This shaft carries a robot arm on a servo, 3,000 a year. Heights are from its outer tip, in mm.
- Arm: 8 mm D-bore, 7 across, flat from 0 to 15; 177 N sideways at 7.5, and 18.9 N·m.
- Two bronze bushes, 8 mm bore, from 24.4 to 32.4 and 43.6 to 51.6. Their inner ends take thrust; total end float 0.2.
- Gear: 10 mm bore, 6.5 wide, upper face at 43.5, soft in the bore. Its own face takes the upper thrust.
- From 33 to 36.5 another wheel's teeth pass 6.9 from the axis.
- A sensor stub is pressed into the inner end, seated at 52: 4.02 mm knurled seat, 4 deep. Its 7 mm collar, 2.8 high, has a flat 2.47 from the axis, which must face away from the arm's flat, within 1°.

Torque is the main load, and the D end is the weakest section. On its inscribed 7 mm circle, 18.9 N·m gives 280 MPa of shear, which suits 42CrMo4. The shaft is turned from bar, its journals and knurl are hardened, and the journals are ground to 7.97 mm, for 0.03 mm of play in the bushes.

A 12 mm collar sits between the lower bush and the gear. It takes the downward thrust, stops the gear as it is pressed on, and still clears the passing teeth by 0.9 mm. Above it is the knurled 10.02 mm seat. It ends 0.1 mm short of the gear's face, so that the gear meets the bush. Round grooves 0.15 mm deep at the journals' shoulders let the grinding wheel run out.

The inner end has a 4 mm hole for the stub. Beside it stands a lug, 2.8 mm high, with its face 2.5 mm off the axis. Lug and output flat are milled in one clamping, so the sensor is clocked by the machine and not by the fitter.

CAD program (build123d, mm):

```python
"""Output shaft. The gear is pressed on the knurled seat, down to the collar. Collar and gear take the thrust, on the bushes' flanges."""

import math
from build123d import *

OUTPUT_GEAR_W = 6.5
OUTPUT_SEAT_D = 10
SEAT_PRESS = 0.02  # over the bore; the seats' straight knurls rise 0.1 more and bite into it, and are drawn plain
END_FLOAT = 0.1  # at each end of each axis, between machined faces
LEAD_IN = 0.3
UPPER_H, LOWER_H = 7.5, 8.5
WALL = 2
THRUST_H = 0.4  # the bushes' thrust faces stand so far in from the inside of the case's walls
BUSH_L = 8
SHAFT_D, SHAFT_OUT, FLAT_L, FLAT_ACROSS, COLLAR_D, SHAFT_CHAMFER = 8, 30, 15, 7, 12, 0.5
BUSH_PLAY = 0.03  # off the shaft: e7
JOURNAL_D = SHAFT_D - BUSH_PLAY
RELIEF_W, RELIEF_DEPTH = 1, 0.15  # a round groove at each shoulder
LUG_D = 7.2
LUG_X = -2.5
LUG_H = 2.8
STUB_D = 4
STUB_SEAT_L = 4
SEAM_Z = SHAFT_OUT + LOWER_H
TOP_Z = SEAM_Z + UPPER_H
FLOOR_Z, CEILING_Z = SHAFT_OUT + WALL + THRUST_H, TOP_Z - WALL - THRUST_H
GEARS_LOW_Z, GEARS_HIGH_Z = FLOOR_Z + END_FLOAT, CEILING_Z - END_FLOAT
COLLAR_TOP_Z = GEARS_HIGH_Z - OUTPUT_GEAR_W
SEAT_END_Z = GEARS_HIGH_Z - END_FLOAT
RELIEFS = [(JOURNAL_D, GEARS_LOW_Z - RELIEF_W / 2), (OUTPUT_SEAT_D, COLLAR_TOP_Z + RELIEF_W / 2), (JOURNAL_D, SEAT_END_Z + RELIEF_W / 2)]
JOURNAL_END_Z = CEILING_Z + BUSH_L
TAIL_Z = JOURNAL_END_Z + 0.4
SHAFT_L = TAIL_Z + LUG_H


def turned(*points):
    """A solid of revolution about Z through (radius, z) points."""
    with BuildPart() as solid:
        with BuildSketch(Plane.XZ):
            Polygon(*points, align=None)
        revolve(axis=Axis.Z)
    return solid.part


def bore(d, start, end, lead_start=LEAD_IN, lead_end=0.0):
    """The room of a hole along Z, with a lead-in at either mouth."""
    way, r = math.copysign(1, end - start), d / 2
    first = [(r + lead_start, start), (r, start + way * lead_start)] if lead_start else [(r, start)]
    last = [(r, end - way * lead_end), (r + lead_end, end)] if lead_end else [(r, end)]
    return turned((0, start), *first, *last, (0, end))


r, seat, collar, lug = JOURNAL_D / 2, (OUTPUT_SEAT_D + SEAT_PRESS) / 2, COLLAR_D / 2, LUG_D / 2
with BuildPart() as shaft:
    with BuildSketch(Plane.XZ):
        Polygon((0, 0), (r - SHAFT_CHAMFER, 0), (r, SHAFT_CHAMFER), (r, GEARS_LOW_Z), (collar, GEARS_LOW_Z), (collar, COLLAR_TOP_Z), (seat, COLLAR_TOP_Z),
                (seat, SEAT_END_Z - LEAD_IN), (seat - LEAD_IN, SEAT_END_Z), (r, SEAT_END_Z), (r, JOURNAL_END_Z), (lug, TAIL_Z), (lug, SHAFT_L), (0, SHAFT_L), align=None)
        with Locations(*[(d / 2 - RELIEF_DEPTH + COLLAR_D / 2, z) for d, z in RELIEFS]):
            SlotOverall(COLLAR_D, RELIEF_W, mode=Mode.SUBTRACT)
    revolve(axis=Axis.Z)
    with Locations((FLAT_ACROSS - SHAFT_D / 2, 0, 0)):
        Box(SHAFT_D, SHAFT_D, FLAT_L, align=(Align.MIN, Align.CENTER, Align.MIN), mode=Mode.SUBTRACT)
    with BuildSketch(Plane.XZ):  # the step that leaves the lug, and its lead-in
        Polygon((LUG_X, TAIL_Z), (SHAFT_D, TAIL_Z), (SHAFT_D, SHAFT_L), (LUG_X - LEAD_IN, SHAFT_L), (LUG_X, SHAFT_L - LEAD_IN), align=None)
    extrude(amount=SHAFT_D, both=True, mode=Mode.SUBTRACT)
    add(bore(STUB_D, TAIL_Z, TAIL_Z - STUB_SEAT_L - 1), mode=Mode.SUBTRACT)

result = shaft.part
```
